- Closes the rear of a generator's alternator, whose shaft is horizontal, and lets in most of its cooling air.
- Datum: the housing's round rim, on the shaft's axis. The rim is 164.8 mm across and widens by 1° a side away from the cover.
- Two posts with M5 threads end 24.2 mm beyond the rim, at (-34, 59) and (34, -59) mm. Parts inside reach 19 mm beyond it.
- A cable bushing snaps into a 16 mm hole in thin sheet at (-52, 20).
- Behind the cover the air goes on through ten 15 mm holes.
- Live parts lie inside: no opening may pass a 12.5 mm ball. It stands in rain (IP23).
- 50,000 a year.

A shallow cup does it, drawn from 0.8 mm DC01 and powder coated. It is 29 mm deep and laps the rim by 4 mm, with at least 0.2 mm of play a side before coating. Its flat face rests on both posts, so two M5 screws hold it without bending it.

The air comes through two rings of radial slots, 14 inside and 27 outside, all 4.5 mm wide. That is far below the 12.5 mm ball. Together they open about 4,400 mm², against 1,770 mm² in the ten holes behind, so the cover doesn't throttle the fan. Slots are left out round the screws and the bushing.

At least 3.7 mm of sheet stays between neighbouring slots. They are pierced after drawing, so that the draw can't distort them. Plain slots don't turn away slanting rain, and that still has to be tested.

CAD program (FreeCAD, mm):

```python
"""End cover. Its open edge is at z = 0 and the housing's rim at z = 4; z points away from the alternator."""

from math import radians, tan
import FreeCAD as App
import Part
from FreeCAD import Vector

HARNESS_D = 16
HOUSING_R = 83.5
HOUSING_LEN = 63
POSTS = [(-34, 59), (34, -59)]
HARNESS_AT = (-52, 20)
COVER_T, COVER_LEN, COVER_LAP = 0.8, 29, 4

COVER_R = HOUSING_R - (HOUSING_LEN - COVER_LAP) * tan(radians(1)) + 0.2 + COVER_T


def rounded_cylinder(radius, height, fillet):
    body = Part.makeCylinder(radius, height)
    top = [e for e in body.Edges if e.BoundBox.ZMin > height - 0.1]
    return body.makeFillet(fillet, top)


def radial_slot(at_radius, length, width, angle):
    r = width / 2
    x0 = at_radius - length / 2 + r
    x1 = at_radius + length / 2 - r
    wire = Part.Wire([
        Part.LineSegment(Vector(x0, -r, 0), Vector(x1, -r, 0)).toShape(),
        Part.Arc(Vector(x1, -r, 0), Vector(x1 + r, 0, 0), Vector(x1, r, 0)).toShape(),
        Part.LineSegment(Vector(x1, r, 0), Vector(x0, r, 0)).toShape(),
        Part.Arc(Vector(x0, r, 0), Vector(x0 - r, 0, 0), Vector(x0, -r, 0)).toShape(),
    ])
    slot = Part.Face(wire).extrude(Vector(0, 0, COVER_LEN))
    return slot.rotated(Vector(0, 0, 0), Vector(0, 0, 1), angle)


cover = rounded_cylinder(COVER_R, COVER_LEN, 5).cut(
    rounded_cylinder(COVER_R - COVER_T, COVER_LEN - COVER_T, 5 - COVER_T)
)

outer_slots = [
    radial_slot(58, 26, 4.5, a)
    for a in range(0, 360, 10)
    if a % 180 not in (110, 120, 130) and a not in (150, 160, 170)
]

cover_cutouts = [radial_slot(28, 22, 4.5, i * 360 / 14) for i in range(14)]
cover_cutouts += outer_slots
cover_cutouts += [Part.makeCylinder(2.75, COVER_LEN, Vector(x, y, 0)) for x, y in POSTS]
cover_cutouts.append(Part.makeCylinder(HARNESS_D / 2, COVER_LEN, Vector(*HARNESS_AT, 0)))

result = cover.cut(cover_cutouts)
Part.show(result)
```
